Two M8 bolts hold the adjustable saddle on each print head's arm, and this part gives one bolt its thread; with six heads to a press, 3600 are needed a year. The arm is a tube 40 mm high with 3 mm walls, with a 9 mm hole in its top wall and a 16.25 mm hole below it in the bottom wall, and at one of the two places a 6 mm plate with the same 16.25 mm hole lies against the underside. The bolt, 25 mm long, passes through 10.6 mm of washer, saddle and top wall, is tightened to 20 N m and often eased for setting, and must hold the saddle by friction against 40 N x 774 / 93 = 333 N sideways without crushing the tube.

A thread cut in a 3 mm wall would not last, and a nut under the tube would squeeze it. A solid S235 bar, 16 mm in diameter, goes up through the bottom wall and butts against the inside of the top wall. The bolt then grips only saddle and top wall, and the weld at the bottom carries none of the clamping.

At 20 N m the bolt pulls 20 / (0.2 x 0.008) = 12.5 kN. With friction of 0.15 that holds 1.9 kN, well over 333 N. The ring that meets the wall has 137 mm², so it bears 91 MPa.

The bar is 46 mm long: 37 mm to the tube's underside, 6 mm for the plate and 3 mm for a fillet weld, so one length serves both places. It is drilled through at 6.8 mm and tapped 20 mm deep, of which the bolt uses 14 mm.

The model, in CadQuery:

```python
"""Mount boss. Welded into the arm from below, tight against its top wall (z = 0), so that the saddle is clamped on solid metal."""

import cadquery as cq

MOUNT_BOSS_D = 16
MOUNT_BOSS_L = 46
MOUNT_TAP = 20

result = (
    cq.Workplane("XY")
    .circle(MOUNT_BOSS_D / 2)
    .circle(6.8 / 2)
    .extrude(-MOUNT_BOSS_L)
    .faces(">Z")
    .workplane(origin=(0, 0, 0))
    .hole(8, MOUNT_TAP)
)
```
